This ring joins a child's prosthetic elbow to the upper-arm socket and lets the elbow turn beneath it. We need 300 a year. Heights are from the ring's own lower edge.

- Socket: laminated round the ring, finishing flush at 51 mm diameter; it must neither pull off nor twist.
- Below: a cork friction ring, 44 mm outside and 36.4 mm inside, bears upward at height 3. A 48 mm cover reaches height 2.5.
- Centre: a 14 mm bush, its body 8 mm long, enters from above; its 20 mm flange seats at 10.6. Springs and a 13 mm nut stand on it up to 19.2, within a socket spanner's reach.
- A 7 mm round lug, 13.7 mm off the axis, rises to height 6, and a cable runs on up from it. It must travel 90° each way and then stop.

Loads are 775 N of clamping, 15 N m on the stop and 15 N m of tipping. Water and grit entering past the lug must stay off the cork.

Nearly everything here is round about one axis, so I turn it from 6061 bar, mill the slot and hub surround, and anodise it.

The 51 mm flange ends the laminate. Above it, a groove 41 mm across takes the tie, and a knurled band of 47.2 mm resists twisting. That leaves 1.9 mm of laminate over the knurl. The knurl is coarser than the usual stock wheels, so its crossed grooves are shaved.

The lug's slot is 7.4 mm wide and its ends are the stops. At 15 N m the lug presses with 1,090 N on 3.5 × 7 mm, about 45 MPa. The slot spans about 210° of the floor, so the hub hangs on the other 150°; I make the floor 6 mm thick to carry the tipping moment.

An apron 36 mm across hangs 0.5 mm below the friction face. Water from the slot drips off it inside the cork. The 44 mm mouth leaves room for the spanner.

The model, in CadQuery:

```python
"""Turntable."""

import math
import cadquery as cq

SWING = 90  # of the turntable, each way
RING_Z, RING_D, RING_H = 28, 46.4, 20
FLANGE_D, FLANGE_H = 51, 4.2
GROOVE_D, GROOVE_W = 41, 3.15
KNURL_D, KNURL_FROM, KNURL_TO, KNURL_STARTS, KNURL_LEAD = 47.2, 8.2, 16.3, 60, 220  # a band that stands proud of the ring
KNURL_DEPTHS, KNURL_TIP, KNURL_ANGLE = (0.37, 0.33), 0.4, 120  # depths of the right and the left hand
RECESS_D, RECESS_H = 49.4, 3  # takes the cap's rim
FLOOR_T, MOUTH_D = 6, 44
APRON_D, APRON_H = 36, 0.5  # hangs inside the cork, so that what comes through the lug's slot drips clear of the friction face
HUB_D, SEAT_LEAD = 19.6, 0.8  # takes the pivot bush
EDGE = 0.3
CORK_T = 1.5
PIVOT_H = 9.3
LINER_D = 14
LINER_WALL = 1
TAKE_UP = 0.8
LUG_D = 7
LUG_GAP = 0.2
CORK_Z = RING_Z + RECESS_H - CORK_T
THRUST_Z = CORK_Z + PIVOT_H + TAKE_UP
HUB_H = THRUST_Z - LINER_WALL - RING_Z
LEVER_BACK = 10.3
LEVER_PLATE = 1.4
LEVER_GAP = 3.4
LEVER_FRONT = LEVER_BACK + 2 * LEVER_PLATE + LEVER_GAP
FORK_X = (LEVER_BACK + LEVER_FRONT) / 2
GUIDE_AT = (FORK_X, 3)


def bearing_of(a, b):
    return math.degrees(math.atan2(b[1] - a[1], b[0] - a[0]))


def polar(radius, angle):
    return radius * math.cos(math.radians(angle)), radius * math.sin(math.radians(angle))


KNURL_RUN = (KNURL_FROM - 1.5, KNURL_TO + 1.5)
GUIDE_R, GUIDE_TURN = math.hypot(*GUIDE_AT), bearing_of((0, 0), GUIDE_AT)
SLOT_SWING = SWING - math.degrees(LUG_GAP / GUIDE_R)


def turntable_section():
    flange, ring, groove, floor = FLANGE_D / 2, RING_D / 2, GROOVE_D / 2, RECESS_H + FLOOR_T
    seat, over, crest, apron = LINER_D / 2, FLANGE_H + GROOVE_W, KNURL_D / 2, RECESS_H - APRON_H
    return [(seat, apron), (APRON_D / 2, apron), (APRON_D / 2, RECESS_H), (RECESS_D / 2, RECESS_H), (RECESS_D / 2, 0), (flange - EDGE / 2, 0), (flange, EDGE / 2),
            (flange, FLANGE_H), (groove, FLANGE_H), (groove, over), (ring - EDGE, over), (ring, over + EDGE),
            (ring, KNURL_FROM), (crest, KNURL_FROM), (crest, KNURL_TO), (ring, KNURL_TO + crest - ring),
            (ring, RING_H - EDGE), (ring - EDGE, RING_H), (MOUTH_D / 2, RING_H), (MOUTH_D / 2, floor),
            (HUB_D / 2, floor), (HUB_D / 2, HUB_H), (seat + SEAT_LEAD, HUB_H), (seat, HUB_H - SEAT_LEAD)]


def knurl_groove(left):
    """One of the crossed helices of the diamond knurl."""
    root, rise = KNURL_D / 2 - KNURL_DEPTHS[left], KNURL_DEPTHS[left] + 0.1
    mouth = KNURL_TIP / 2 + rise * math.tan(math.radians(KNURL_ANGLE / 2))
    helix = cq.Wire.makeHelix(KNURL_LEAD, KNURL_RUN[1] - KNURL_RUN[0], root, center=cq.Vector(0, 0, KNURL_RUN[0]), lefthand=left)
    return (
        cq.Workplane("XZ", origin=(root, 0, KNURL_RUN[0]))
        .polyline([(0, -KNURL_TIP / 2), (rise, -mouth), (rise, mouth), (0, KNURL_TIP / 2)])
        .close()
        .sweep(helix, isFrenet=True)
    )


def knurl_starts(left):
    return [(k + 0.25 + left / 2) * 360 / KNURL_STARTS for k in range(KNURL_STARTS)]


def lug_slot():
    """Way for the base's lug, which meets its ends."""
    inner, outer = GUIDE_R - LUG_D / 2 - LUG_GAP, GUIDE_R + LUG_D / 2 + LUG_GAP
    start, end = GUIDE_TURN - SLOT_SWING, GUIDE_TURN + SLOT_SWING
    return (
        cq.Workplane("XY")
        .moveTo(*polar(inner, start))
        .threePointArc(polar(inner, GUIDE_TURN), polar(inner, end))
        .tangentArcPoint(polar(outer, end), relative=False)
        .threePointArc(polar(outer, GUIDE_TURN), polar(outer, start))
        .tangentArcPoint(polar(inner, start), relative=False)
        .close()
        .extrude(HUB_H)
    )


ring = cq.Workplane("XZ").polyline(turntable_section()).close().revolve(360, (0, 0, 0), (0, 1, 0))
ring = ring.cut(lug_slot())
for left in (False, True):
    groove = knurl_groove(left).val()
    grooves = [groove.rotate(cq.Vector(0, 0, 0), cq.Vector(0, 0, 1), angle) for angle in knurl_starts(left)]
    ring = ring.cut(cq.Workplane("XY").newObject(grooves))

result = ring
```
